The dust bag of a cleaning station lies in a well that a fan holds at up to 20 kPa below the room's pressure. This piece hangs under the station's lid and closes the well. The well is 124 x 182 mm with 18 mm corners, and 10 mm below its rim it has a ledge 5 mm wide all round. The lid's flat underside, 3 mm thick, lies 11 mm above the ledge. A locating rib on it, 118.1 x 176.1 mm outside and 2 mm deep, should sit inside the piece. A rubber sheet 3 mm thick goes between piece and ledge and should be squeezed by about a tenth. The lid turns about an axis 51.5 mm behind the well and 5.5 mm above the ledge, and the piece must swing out with it. Build 60,000 a year.

Suction on 114 x 172 mm at 20 kPa pulls with about 390 N. As a strip spanning 114 mm, a flat 2 mm plate would see 0.02 x 114² / 8 x 6 / 2² = 49 MPa, too much for ABS. So I make a cup, 8.3 mm deep with a 2 mm floor and walls, and weld it to the lid by its rim and ribs. The two skins then work together, 8.8 mm apart, and the floor's stress falls to 32.5 / (2 x 8.8) = 1.8 MPa.

Six ribs across and two along, 1.6 mm thick, tie floor and lid. They stop short of the walls, which leaves room for the lid's rib.

The outline stands 0.7 mm inside the well, so the cup swings out freely. Its floor lies 2.7 mm over the ledge and squeezes the rubber by 10%. The moulding is fed at a pip in the middle, ringed by a shallow groove.

The model, in build123d:

```python
"""Bag cover, drawn where it sits in the station: z is up from the floor, with the well's ledge at 446 and its rim at 456; y runs back toward the lid's axis, with the well from -28 to 154."""

from functools import cache
from math import atan2, cos, radians, tan
from build123d import *

WALL = 2
HEIGHT = 460
RIM = HEIGHT - 4
BAG_WELL = (-62, 62, -28, 154)
BAG_LEDGE = 446
BAG_SEAL = 3
DUST_FAN_Y = 63


def outline(*corners):
    """A closed outline through corners (u, v) or (u, v, radius), anticlockwise. Calling it with a distance grows it."""

    def edges(grow=0):
        arcs = []
        for a, b, c in zip((corners[-1], *corners), corners, (*corners[1:], corners[0])):
            into, out = (Vector(q[0] - p[0], q[1] - p[1]).normalized() for p, q in ((a, b), (b, c)))
            turn = atan2(into.cross(out).Z, into.dot(out))
            away = (Vector(into.Y, -into.X) + Vector(out.Y, -out.X)).normalized()
            at = Vector(b[0], b[1]) + away * (grow / cos(turn / 2))
            r = b[2] + grow * (1 if turn > 0 else -1) if len(b) > 2 and b[2] else 0
            leg, sag = r * abs(tan(turn / 2)), r * (1 / cos(turn / 2) - 1) * (1 if turn > 0 else -1)
            arcs.append((at - into * leg, at - away * sag, at + out * leg))
        return linked(arcs)

    return edges


def linked(arcs):
    edges = []
    for arc, following in zip(arcs, (*arcs[1:], arcs[0])):
        edges += [e for e in (arc, (arc[2], following[0])) if (e[0] - e[-1]).length > 1e-6]
    return edges


def rect(u0, u1, v0, v1, r=0):
    (u0, u1), (v0, v1) = sorted((u0, u1)), sorted((v0, v1))
    return outline((u0, v0, r), (u1, v0, r), (u1, v1, r), (u0, v1, r))


def sketch(shape, grow=0, flip=1):
    runs = [[Vector(p.X, flip * p.Y) for p in run[::flip]] for run in shape(grow)[::flip]]
    wire = Wire([Edge.make_three_point_arc(*run) if len(run) == 3 else Edge.make_line(*run) for run in runs])
    return Face(wire)


ALONG = {"x": (Plane.YZ, 1), "y": (Plane.XZ, -1), "z": (Plane.XY, 1)}


def prism(shape, start, end, draft=0, along="z", grow=0):
    """The outline extruded from start to end; it narrows by the draft in degrees, or widens if that is negative."""
    plane, way = ALONG[along]
    start, end = way * start, way * end
    if draft < 0:
        start, end, draft, grow = end, start, -draft, grow + abs(end - start) * tan(radians(-draft))
    face, reach = sketch(shape, grow, 1 if end > start else -1), (0, 0, abs(end - start))
    solid = Solid.extrude_taper(face, reach, draft) if draft else Solid.extrude(face, reach)
    return solid.moved(plane.location * Location((0, 0, start), (0 if end > start else 180, 0, 0)))


def block(x0, x1, y0, y1, z0, z1, draft=0):
    return prism(rect(x0, x1, y0, y1), z0, z1, draft)


def turned(*profile, at=(0, 0), sweep=360, start=0):
    """A profile of corners (r, z) or (r, z, radius) revolved about an upright axis."""
    return Solid.revolve(sketch(outline(*profile)).moved(Plane.XZ.location), sweep, Axis.Z).moved(Location((*at, 0), (0, 0, start)))


def put(*solids):
    add(list(solids))


def cut(*solids):
    add(list(solids), mode=Mode.SUBTRACT)


SEAL = rect(*BAG_WELL, 18)
BAG_COVER_Z = BAG_LEDGE + 0.9 * BAG_SEAL


@cache
def make_bag_cover():  # welded to the lid by its rim and its ribs, it bears the fan's suction
    top, low, (x0, x1, y0, y1) = RIM + 1, BAG_COVER_Z, BAG_WELL
    with BuildPart() as cover:
        put(prism(SEAL, top, low, 1, grow=-0.7))
        cut(prism(SEAL, top, low + WALL, 0.5, grow=-0.7 - WALL), turned((2, low), (3.8, low), (3.5, low + 0.5), (2.3, low + 0.5), at=(0, DUST_FAN_Y)))
        put(*[block(x0 + 7, x1 - 7, y - 0.8, y + 0.8, low + WALL, top, 0.5) for y in range(y0 + 26, y1 - 10, 26)], *[block(x - 0.8, x + 0.8, y0 + 7, y1 - 7, low + WALL, top, 0.5) for x in (-20, 20)])
    return cover.part


result = make_bag_cover()
```
